The two halves of a bucket's clamshell gate must open by the same angle, 60° at 15° a second. They turn on parallel pivots 162 mm apart. Design the gear that links them; one sits on each half at both ends of the bucket, 48 a year.

Along the pivot, from the bucket's face: an end shield at 56 to 59, slotted for a hub; the gate's 12 mm side plate at 71 to 83, to which the gear must be fixed for good; the pivot sleeve's flange at 90. A bronze bush, 70 outside and 40 long, goes inside. The gear case leaves a radius of 95.

If one cylinder fails, a pair of gears passes on 1.25 kNm. The shop has a module 6 hob. Grit and water get in.

Equal angles need equal gears, so each has a pitch diameter of 162 mm. With the module 6 hob that means 27 teeth and 174 mm over the tips, which fits the case.

The gear is welded to the gate's side plate, so it is S355 and not a hardening steel. At this speed that is strong enough: 1.25 kNm / 81 mm = 15.4 kN on the tooth, and over a 50 mm face it bends the root to about 150 MPa.

The toothed part ends before the shield. A 100 mm hub runs on through the shield and the side plate to a total length of 88 mm, with 1 mm of play at each end. It stands out 6 mm behind the plate for the weld. The 70 mm bore takes the bush. The teeth are cut 0.4 mm thin, so welding errors and grit don't jam them.

The model, in FreeCAD:

```python
"""Gate gear. z runs along the pivot, away from the bucket; z = 0 is the toothed end, 1 mm off the bucket's face."""

import math
import FreeCAD as App
import Part
from FreeCAD import Vector

Z = Vector(0, 0, 1)
BOTH = (-1, 1)
EDGE = 1  # lead-in chamfer of turned pieces
MODULE = 6
BACKLASH = 0.4
FLANGE_T = 25
NECK_X = 520
CLAM_TEETH = 27
CLAM_GEAR_X = NECK_X + FLANGE_T + 1
CHEEK_X = 616
CHEEK_T = 12
CLAM_GEAR_W = 50
CLAM_GEAR_L = CHEEK_X + CHEEK_T + 6 - CLAM_GEAR_X
CLAM_GEAR = (0, (MODULE * (CLAM_TEETH + 2), CLAM_GEAR_W), (100, CLAM_GEAR_L)), (0, (70, CLAM_GEAR_L))


def polar(r, angle):
    return Vector(r * math.cos(math.radians(angle)), r * math.sin(math.radians(angle)), 0)


def contour(steps, inside=False):
    """The (r, z) corners of a turned outline, with its lead-in chamfers."""
    z, rows, way, corners = steps[0], steps[1:], 1 if inside else -1, []
    for k, (d, end) in enumerate(rows):
        first, last = (not 0 <= j < len(rows) or way * (rows[j][0] - d) > 3 * EDGE for j in (k - 1, k + 1))
        corners += [(d / 2 + way * EDGE, z), (d / 2, z + EDGE)] if first else [(d / 2, z)]
        corners += [(d / 2, end - EDGE), (d / 2 + way * EDGE, end)] if last else [(d / 2, end)]
        z = end
    return corners


def turned(outside, inside):
    corners = contour(outside) + contour(inside, True)[::-1]
    points = [Vector(r, 0, z) for r, z in corners]
    profile = Part.Face(Part.makePolygon(points + points[:1]))
    return profile.revolve(Vector(0, 0, 0), Z, 360)


def tooth_gaps(count, z0, z1):
    """Involute teeth of 20 degrees, one of them on +x."""
    r = MODULE * count / 2
    base, root, tip = r * math.cos(math.radians(20)), r - 1.25 * MODULE, r + MODULE + 1
    roll = lambda radius: math.degrees(math.sqrt((radius / base) ** 2 - 1) - math.acos(base / radius))
    half = lambda radius: 90 / count + math.degrees(BACKLASH / 2 / r) + roll(max(radius, base)) - roll(r)
    low = max(base, root + 0.4 * MODULE)
    radii, floor = [low + (tip - low) * (k / 6) ** 1.5 for k in range(7)], 0.47 * half(low)
    sides = []
    for s in BOTH:
        flank = Part.BSplineCurve()
        flank.interpolate([polar(radius, s * half(radius)) for radius in radii])
        fillet = Part.Arc(polar(root, s * floor), polar(root + 0.12 * MODULE, s * 0.78 * half(low)), polar(low, s * half(low)))  # the hob's root fillet
        sides.append([flank.toShape(), fillet.toShape()])
    bottom = Part.Arc(polar(root, -floor), Vector(root, 0, 0), polar(root, floor)).toShape()
    top = Part.Arc(polar(tip, -half(tip)), Vector(tip, 0, 0), polar(tip, half(tip))).toShape()
    outline = Part.Wire([*sides[0], bottom, *sides[1][::-1], top])
    gap = Part.Face(outline).extrude(Z * (z1 - z0))
    gap.translate(Z * z0)
    return [gap.rotated(Vector(0, 0, 0), Z, 360 * (k + 0.5) / count) for k in range(count)]


# the seam of the turned blank lies in a tooth gap
blank = turned(*CLAM_GEAR).rotated(Vector(0, 0, 0), Z, 180 / CLAM_TEETH)
gear = blank.cut(tooth_gaps(CLAM_TEETH, -1, CLAM_GEAR_W + 1))

result = gear
Part.show(result)
```
